We need a wheel that carries a pool cleaner's rubber track and also turns the cleaning roller inboard of it. Distances are y from the machine's centreline, along the wheel's axis.

- Roller: ends at y 140, with a hexagonal socket 13.25 mm across flats and 14.5 mm deep.
- Bearing: a plastic bush bored 16.35 mm, from y 141 to 152.2, with a 0.5 mm chamfer at the bore's outer mouth.
- Drive: a 26-tooth acetal gear, module 2, 20 degrees, 12 mm wide from y 152.5, its axis 47 mm away.
- Screw heads beside the wheel reach y 171; the track must stay clear of them.
- Track: 23 mm wide from y 172, 3 mm thick, inner face at 38.2 mm radius, with inner teeth 1.6 mm high at 8.3 mm pitch.
- A cap closes the outer end at y 195.5; its rim presses 6 mm deep into a 67.4 mm bore.
- A fixed 7.94 mm axle runs right through.

Peak torque is 4.4 N m at 52 rpm, in sandy pool water. Quantity: 80,000 a year.

Gear, track wheel, journal and roller drive share one axis and one torque, so I make them one acetal moulding. Acetal runs well in water and hardly swells.

A 47 mm centre distance with 26 teeth leaves 21. At 4.4 N m they carry 210 N at the pitch circle, or 196 N near a tooth's tip, 4 mm above its root. Backlash and draft leave the root 2.8 mm thick on average, so it bends at 6 x 196 x 4 / (12 x 2.8²) = 50 MPa. Acetal yields at about 65 MPa, and sharp root corners can double the stress to 100 MPa: the teeth could crack at peak torque. So each root corner has a radius of 0.5 mm. Where it meets the flank, 0.5 mm above the root, the tooth is 2.9 mm thick and bends at 6 x 196 x 3.5 / (12 x 2.9²) = 41 MPa. The radius still raises that about 1.4 times, to 57 MPa, which is below yield. The other gear's tips stay 0.7 mm off the root, so there is room for the radius.

The track bends on a line about 39.7 mm from the axis, and 2π x 39.7 / 8.3 gives 30 ribs. The track's teeth drop between them, and sand can fall out of the gaps. Beside the flange each rib has a shoulder up to y 171.5, which keeps the track off the screw heads.

Inboard follow a 16 mm journal and a 13 mm hexagon with a tapered tip that finds its socket. Six spokes divide the hollow wheel and keep the walls thin. Two core pins form the bore and meet inside the gear, where it narrows to 8.2 mm round the axle.

The part in build123d (millimetres):

```python
"""Wheel. Track wheel, gear and journal in one; its hexagon drives the roller.
Z here is the brief's y, counted from the machine's centreline."""

import math
from functools import cache
from build123d import *

DRAFT = 0.7
WALL = 3.0
SKIN = 2.5
COVE, SKIN_COVE, RIB_COVE = WALL / 2, 1.2, 0.8  # the radius of inside corners: between walls, between skins, and at a rib's root
AXLE_D = 7.94
TRACK_Y = (172, 195)
TRACK_R = 38
WHEEL_FLANGE_Y, WHEEL_END, WHEEL_RIBS, WHEEL_BORE = 165.5, 195.5, 30, 2 * TRACK_R - 8.6
WHEEL_FLANGE_D = 79.6
WHEEL_WAIST = 160.5
TRACK_GUIDE_Y = TRACK_Y[0] - 0.5
JOURNAL_D, DRIVE_HEX, DRIVE_Y = 16, 13, (126, 140)
MODULE, BACKLASH, GEAR_Y = 2, 0.35, (152.5, 164.5)
TEETH = {"pinion": 13, "gear": 26, "idler": 17, "wheel": 21, "crank": 13}
TOOTH_COVE = 0.5  # the radius of the corners at a tooth's root: sharp ones could crack at peak torque
AXES = {"x": Vector(1, 0, 0), "y": Vector(0, 1, 0), "z": Vector(0, 0, 1)}
CUT = Mode.SUBTRACT


def slope(degrees):
    return math.tan(math.radians(degrees))


def polar(radius, degrees, centre=(0, 0)):
    return centre[0] + radius * math.cos(math.radians(degrees)), centre[1] + radius * math.sin(math.radians(degrees))


def plane(axis, at):
    """The sketch plane square to an axis: its coordinates are (y, z), (x, z) or (x, y)."""
    return {"x": Plane.YZ.offset(at), "y": Plane.XZ.offset(-at), "z": Plane.XY.offset(at)}[axis]


def oblong(u0, u1, v0, v1, r=0):
    with BuildSketch() as sketch:
        with Locations(((u0 + u1) / 2, (v0 + v1) / 2)):
            RectangleRounded(abs(u1 - u0), abs(v1 - v0), r) if r else Rectangle(abs(u1 - u0), abs(v1 - v0))
    return sketch.sketch


def discs(d, spots=((0, 0),)):
    with BuildSketch() as sketch:
        with Locations(*spots):
            Circle(d / 2)
    return sketch.sketch


def outline(points):
    """A closed outline: (u, v) is a corner, (u, v, r) a rounded one, (u, v, "arc") a point on an arc between its neighbours."""
    corners = [k for k, p in enumerate(points) if p[-1] != "arc"]
    with BuildSketch() as sketch:
        with BuildLine():
            for k, nxt in zip(corners, corners[1:] + corners[:1]):
                via = points[(k + 1) % len(points)]
                ThreePointArc(points[k][:2], via[:2], points[nxt][:2]) if via[-1] == "arc" else Line(points[k][:2], points[nxt][:2])
        make_face()
        for u, v, r in (points[k] for k in corners if len(points[k]) == 3):
            fillet(sketch.vertices().sort_by_distance((u, v, 0))[0], r)
    return sketch.sketch


def prisms(sketch, axis, a, b, lean=DRAFT):
    """A sketch extruded from a to b along an axis; it narrows toward b by the draft."""
    way, solids = AXES[axis] * (b - a), []
    for face in (plane(axis, a) * sketch).faces():
        solid = Solid.extrude(face, way)
        if lean:
            sides = [f for f in solid.faces() if abs(f.normal_at().dot(AXES[axis])) < 0.5]
            solid = solid.draft(sides, Plane(AXES[axis] * a, z_dir=way), lean)
        solids.append(solid)
    return solids


def pad(sketch, axis, a, b, lean=DRAFT, mode=Mode.ADD):
    add(prisms(sketch, axis, a, b, lean), mode=mode)


def pocket(sketch, axis, a, b, lean=DRAFT):
    pad(sketch, axis, a, b, lean, CUT)


def lead_ins(d, spots, axis, mouth, depth):
    """Chamfers at the mouths of holes; depth has the sign of the way in."""
    pocket(discs(d + 2 * abs(depth), spots), axis, mouth, mouth + 1.2 * depth, 45)


def round_corners(builder, radius, where=lambda at: True):
    """Rounds the sharp inside corners whose middles lie where asked."""
    sides = {}
    for face in builder.faces():
        for edge in face.edges():
            if where(at := edge.position_at(0.5)):
                sides.setdefault(edge, []).append((face.normal_at(at), edge.tangent_at(0.5)))
    fillet([edge for edge, ((normal, way), *other) in sides.items() if other and normal.cross(way).dot(other[0][0]) > 0.3], radius)


def hexagon(across, at=(0, 0)):
    return outline([polar(across / math.sqrt(3), 60 * k, at) for k in range(6)])


def turned(profile):
    """A profile of (radius, z) revolved about Z."""
    return Solid.revolve((Plane.XZ * outline(profile)).face(), 360, Axis.Z)


def bearing_to(a, b):
    return math.degrees(math.atan2(b[1] - a[1], b[0] - a[0]))


def rounded(a, corner, b):
    """Start, middle and end of the arc that rounds a corner at a tooth's root, between the lines to a and b."""
    u, v = (a - corner).normalized(), (b - corner).normalized()
    half = math.acos(u.dot(v)) / 2
    reach = TOOTH_COVE / math.tan(half)
    return corner + u * reach, corner + (u + v).normalized() * (TOOTH_COVE / math.sin(half) - TOOTH_COVE), corner + v * reach


def tooth_outline(teeth, thinner, z):
    """Involute teeth, the first on +X; thinner takes the draft off all round."""
    pitch = MODULE * teeth / 2
    base, tip, root = pitch * math.cos(math.radians(20)), pitch + 0.9 * MODULE - thinner, pitch - 1.25 * MODULE - thinner
    involute = lambda r: math.degrees(math.tan(a := math.acos(min(base / r, 1))) - a)
    half = lambda r: 90 / teeth + involute(pitch) - involute(r) - math.degrees((BACKLASH / 2 + thinner * max(r / base, 1)) / r)
    start = max(base, root + 0.6)
    radii = root, start, tip
    spot = lambda r, angle: Vector(*polar(r, angle), z)
    edges = []
    for k in range(teeth):
        mid = k * 360 / teeth
        rising, falling = ([spot(r, mid + s * half(r)) for r in radii] for s in (-1, 1))
        # The gap ends at the next tooth's foot and flank
        foot, flank = (spot(r, mid + 360 / teeth - half(r)) for r in radii[:2])
        down, up = rounded(falling[1], falling[0], foot), rounded(falling[0], foot, flank)
        edges += [Edge.make_three_point_arc(rising[1], spot((r := (start + tip) / 2), mid - half(r)), rising[-1]),
                  Edge.make_line(rising[-1], falling[-1]), Edge.make_three_point_arc(falling[-1], spot(r, mid + half(r)), falling[1]), Edge.make_line(falling[1], down[0]),
                  Edge.make_three_point_arc(*down), Edge.make_line(down[-1], up[0]), Edge.make_three_point_arc(*up), Edge.make_line(up[-1], flank)]
    return Wire(edges)


@cache
def toothed(teeth, a, b):
    """A toothed blank from z = a to b, which narrows toward b."""
    return Solid.make_loft([tooth_outline(teeth, 0, a), tooth_outline(teeth, abs(b - a) * slope(0.6), b)], ruled=True)


y0, flange, rim = GEAR_Y[0], WHEEL_FLANGE_Y, WHEEL_BORE / 2
web, floor, lean = flange + SKIN, y0 + WALL, slope(0.6)
# The room round the hub reaches into the gear, and six spokes divide it
with BuildPart() as cells:
    add(turned([(7, WHEEL_END), (rim, WHEEL_END), (rim - (WHEEL_END - web) * lean, web, COVE), (15.5, web, COVE),
                (15.5 - (web - floor) * lean, floor, COVE), (7 + (WHEEL_END - floor) * lean, floor, COVE)]).rotate(Axis.Z, 30))
    for k in range(3):
        pocket(oblong(-rim - 1, rim + 1, -1.25, 1.25).rotate(Axis.Z, 60 * k), "z", y0, WHEEL_END - 8, 0.6)
    fillet([e for e in cells.edges() if e.center().Z < WHEEL_END - 9 and abs((bearing_to((0, 0), tuple(e.center())) + 30) % 60 - 30) < 15], SKIN_COVE)
with BuildPart() as wheel:
    add(toothed(TEETH["wheel"], flange, y0))
    pad(discs(WHEEL_FLANGE_D), "z", flange, web, 0)
    with BuildSketch() as ribbed:
        Circle(rim + 2.2)
        with PolarLocations(rim + 2.5, WHEEL_RIBS):
            Rectangle(4.4, 2.8)
    pad(ribbed.sketch, "z", web, WHEEL_END, 0.6)
    # Beside the flange each rib has a shoulder, which keeps the track off the screw heads beside the wheel
    with BuildSketch() as shoulders:
        with PolarLocations(WHEEL_FLANGE_D / 2 - 1.5, WHEEL_RIBS):
            Rectangle(2.9, 2.8)
    pad(shoulders.sketch, "z", web, TRACK_GUIDE_Y, 0.6)
    add(cells.part, mode=CUT)
    pad(discs(JOURNAL_D), "z", y0, DRIVE_Y[1] + 0.5, 0.6)
    round_corners(wheel, RIB_COVE, lambda at: at.Z < y0 + 0.01)
    pad(hexagon(DRIVE_HEX), "z", DRIVE_Y[1] + 0.5, DRIVE_Y[0] + 1, 0.6)
    pad(hexagon(DRIVE_HEX - 2 * (DRIVE_Y[1] - DRIVE_Y[0] - 0.5) * slope(0.6)), "z", DRIVE_Y[0] + 1, DRIVE_Y[0], 25)
    pocket(discs(AXLE_D + 1.0), "z", WHEEL_END, WHEEL_WAIST, 0.6)
    pocket(discs(AXLE_D + 1.0), "z", DRIVE_Y[0], WHEEL_WAIST, 0.6)
    lead_ins(AXLE_D + 1.0, [(0, 0)], "z", DRIVE_Y[0], 0.4)

result = wheel.part
```
